Three silver ribbons, 3 mm wide, are wound on this former inside a sand-filled fuse tube. Each needs about 1.2 m of path in eight turns, with as little contact with the former as possible. They run at up to 250 °C and end in arcs.

The tube's bore is 66 mm; keep 9.5 mm of sand outside the ribbons. Lengthwise there are 534 mm between the end caps, less a 1 mm terminal plate on each end of the former. From each plate three tabs reach 16 mm along the former, 120° apart, 15.5 mm wide and 1 mm thick, with outer faces 20.25 mm from the axis. They must key the plate.

On the axis, a 19 mm striker housing enters from one end. Beyond it a 10.5 mm wire coil, up to 1.3 mm off centre, wants 4 mm of sand round it. Fired pieces here stray 3 per cent in length. Yearly need: 20,000.

The heat and the arcs call for a ceramic, and one constant section can be extruded, so this is unglazed porcelain, cut green and fired with no grinding.

A six-armed star holds the ribbons on rounded rib tips only; between them they hang in sand. At 46 mm over the ribs one turn at 62 mm lead takes 152 mm of ribbon, so eight turns make 1.22 m, and 9.8 mm of sand remain outside.

The ribs are 5 mm thick. That leaves about 16.5 mm between them where the tabs sit, so a 15.5 mm tab drops in and keys the plate. The 22 mm bore passes the housing with 1.5 mm to spare all round and leaves over 4 mm round the coil. With a 31 mm hub the wall is 4.5 mm, close to the ribs' thickness, and 3 mm fillets ease the roots.

Fired length can stray by 3 per cent. At 516 mm nominal, the longest core is 531.5 mm and still fits with both plates.

The model, in CadQuery:

```python
"""Star core. Extruded star with a bore for the striker and its coil."""

import math

import cadquery as cq

core_l, core_d, hub_d, core_bore = 516, 46, 31, 22  # as fired: 3% more length still fits between the caps
ribs, rib_t, rib_root = 6, 5, 3
rib_angle = 360 / ribs

core = cq.Workplane("XY").circle(hub_d / 2).extrude(core_l / 2, both=True)
for k in range(ribs // 2):
    core = core.union(
        cq.Workplane("XY")
        .slot2D(core_d, rib_t, (k + 0.5) * rib_angle)
        .extrude(core_l / 2, both=True)
    )

core = (
    core.edges("|Z")
    .filter(
        lambda e: abs(math.hypot(e.Center().x, e.Center().y) - hub_d / 2) < 0.01
        and abs(e.Center().y) > 0.01
    )
    .fillet(rib_root)
    .faces(">Z")
    .workplane(origin=(0, 0, 0))
    .hole(core_bore)
)

result = core
```
